Eight of these per crawler, 1,600 a year, carry the machine on its two toothed belts and hold up their top runs.

Each turns on a fixed 8 mm axle between the body wall and a side plate 25.5 mm further out. The lower axles are 20.6 mm above the duct floor. The belt is 20 mm wide, centred 12.5 mm from the wall, and measures 9.6 mm from its tooth tips to the ground; it rides on its tips. It must not climb off when the crawler turns on the spot.

Use two sealed ball bearings 8 × 16 × 5 mm. A sleeve on the axle, 12.6 mm long, keeps their inner rings apart. Design for 200 N on one roller, from the machine's whole weight of 70 N and the belt's tension. Hard parts must clear seams 4 mm high.

The axle's height less the belt leaves 20.6 − 9.6 = 11 mm of radius, so the tread is 22 mm across. Over the 15.99 mm bearing seats that still gives 3 mm of wall, plenty for 200 N in 6061-T6.

Flanges 31 mm across guide the belt on both sides. They end 5.1 mm above the duct floor and so clear the seams. Between them are 22 mm for a 20 mm belt, and their inner faces flare by 0.3 mm to lead it back in. The whole roller is 24 mm wide.

Each end has a seat 5.75 mm deep for a lightly pressed bearing. The seats are a little deeper than the bearings need, so the sleeve, not the aluminium shoulders, sets their distance. A 14 mm bore joins them. The shape is the same from both ends and is turned from bar in two chuckings.

The part in FreeCAD (millimetres):

```python
"""Track roller."""

import FreeCAD as App
import Part
from FreeCAD import Vector

lead_in = 0.3
bearing_grip = 0.01
wheel_w, flange_t, flange_flare = 24, 1, 0.3  # ISO 13050: 22 between the flanges for a belt of 20
roller_d, roller_flange_d = 22, 31
wheel_bearing = (8, 16, 5)  # 688-2RS
bearing_recess, wheel_bore = 0.7, 14


def chamfered(profile):
    """(diameter, z) points of a turned profile; a third number is the corner's chamfer."""
    points, corners = [], [Vector(p[0] / 2, p[1], 0) for p in profile]
    for k, p in enumerate(profile):
        near = [corners[k] + (corners[j % len(profile)] - corners[k]).normalize() * p[2] for j in (k - 1, k + 1)] if len(p) > 2 else [corners[k]]
        points += [(round(2 * v.x, 4), round(v.y, 4)) for v in near]
    return points


def half_section(profile):
    """The half section of a turned piece, ready to revolve about z."""
    points = [Vector(d / 2, 0, z) for d, z in chamfered(profile)]
    return Part.Face(Part.makePolygon(points + points[:1]))


wheel_seat = wheel_bearing[2] + bearing_recess + 0.05  # the sleeve, not the shoulders, spaces the bearings


def wheel_profile(tread_d, flange_d):
    """A flanged wheel with a 688 bearing seat in each end."""
    seat_d, seat = wheel_bearing[1] - bearing_grip, wheel_seat
    rim = flange_t - flange_flare
    return [(seat_d, 0, lead_in), (flange_d, 0, 0.2), (flange_d, rim), (tread_d, flange_t), (tread_d, wheel_w - flange_t), (flange_d, wheel_w - rim), (flange_d, wheel_w, 0.2),
            (seat_d, wheel_w, lead_in), (seat_d, wheel_w - seat), (wheel_bore, wheel_w - seat), (wheel_bore, seat), (seat_d, seat)]


profile = wheel_profile(roller_d, roller_flange_d)

result = half_section(profile).revolve(Vector(0, 0, 0), Vector(0, 0, 1), 360)
Part.show(result)
```
